Design the running surface of a mecanum wheel's roller. Nine rollers make up a wheel that must roll as a true circle of 100 mm diameter. Each roller's axis passes 40.5 mm from the wheel's axis and is turned 45 degrees to it.

Measured from the roller's middle, the metal core reaches 23.25 mm each way. It is 11 mm across, with a collar 13 mm across and 12 mm long in the middle, whose edges are chamfered by 0.4 mm. The brackets that hold the roller begin 24.9 mm from the middle, and the bearing flanges at the core's ends must stay free.

A roller may carry 66 N, with 34 N along its axis, on dry indoor floors. It must grip and must not creep along the core. The yearly need is 18,000.

The wheel's circle sets the profile. In the middle 50 − 40.5 leaves a radius of 9.5 mm, so the tread is 19 mm across. At the ends the roller's axis has moved out to √(40.5² + 16.4²) = 43.7 mm from the wheel's axis, which leaves 6.3 mm. The skew of the roller raises that to about 6.5, so the ends are 13 mm across. One arc joins the three points.

Nitrile rubber gives the grip. It is moulded straight onto the core, which at 18,000 a year justifies a mould. The core gets a bonding primer first, as nitrile rubber does not hold on bare metal. The rubber is 3 mm thick over the collar and 1 mm at the ends.

The bond takes the 34 N along the axis: over the core's 1,680 mm² that is only 0.02 N/mm². The rubber also closes around the collar, which keys it as a second hold. The collar alone would not do: its 1 mm step would press on the soft rubber with 0.9 N/mm², and the thin ends could creep. The rubber stops level with the core's ends, clear of the bearing flanges, and its outer edges are rounded to 0.5 mm.

The model, in FreeCAD:

```python
"""Roller tread."""

import math

import FreeCAD as App
import Part
from FreeCAD import Vector

EDGE = 0.4  # chamfer on the collar's edges
ROLLER_D, ROLLER_END_D, ROLLER_L, ROLLER_EDGE = 19, 13, 46.5, 0.5  # the crown fills out the wheel's circle
CORE_D = 11
COLLAR_D, COLLAR_L = 13, 12  # keys the tread to the core
CORE_HALF = [(CORE_D / 2, ROLLER_L / 2), (CORE_D / 2, COLLAR_L / 2), (COLLAR_D / 2 - EDGE, COLLAR_L / 2), (COLLAR_D / 2, COLLAR_L / 2 - EDGE)]

half = ROLLER_L / 2

# crown arc, through the end circles and the middle circle
rise = (ROLLER_D - ROLLER_END_D) / 2
crown_r = (half**2 + rise**2) / (2 * rise)
crown_x = ROLLER_D / 2 - crown_r

# rounding between the crown and the end face
end_z = half - ROLLER_EDGE
end_angle = math.asin(end_z / (crown_r - ROLLER_EDGE))
end_x = crown_x + (crown_r - ROLLER_EDGE) * math.cos(end_angle)
end_mid = (end_angle + math.pi / 2) / 2
crown_end = (crown_x + crown_r * math.cos(end_angle), crown_r * math.sin(end_angle))

# also rounds the edges at the collar, which lie at the same radius, by 0.04 mm; the moulded rubber follows the core there
collar_x = COLLAR_D / 2 - ROLLER_EDGE
collar_z = CORE_HALF[3][1] - ROLLER_EDGE * math.tan(math.pi / 8)


def on_circle(x, z, radius, angle):
    return (x + radius * math.cos(angle), z + radius * math.sin(angle))


collar_round = [on_circle(collar_x, collar_z, ROLLER_EDGE, a) for a in (math.pi / 4, math.pi / 8, 0)]
end_round = [crown_end, on_circle(end_x, end_z, ROLLER_EDGE, end_mid), (end_x, half)]


def half_section(side):
    """Edges from the crown to the middle of the collar, above (1) or below (-1) the centre."""
    line = [Vector(r, 0, side * z) for r, z in [end_round[-1]] + CORE_HALF[:3] + [collar_round[0]]]
    edges = [Part.Arc(*[Vector(r, 0, side * z) for r, z in end_round]).toShape()]
    edges += [Part.LineSegment(a, b).toShape() for a, b in zip(line, line[1:])]
    edges.append(Part.Arc(*[Vector(r, 0, side * z) for r, z in collar_round]).toShape())
    return edges


r, z = collar_round[-1]
collar = Part.LineSegment(Vector(r, 0, z), Vector(r, 0, -z)).toShape()
r, z = crown_end
crown = Part.Arc(Vector(r, 0, -z), Vector(ROLLER_D / 2, 0, 0), Vector(r, 0, z)).toShape()

section = Part.Face(Part.Wire(half_section(1) + [collar] + half_section(-1)[::-1] + [crown]))
tread = section.revolve(Vector(0, 0, 0), Vector(0, 0, 1), 360)

result = tread
Part.show(result)
```
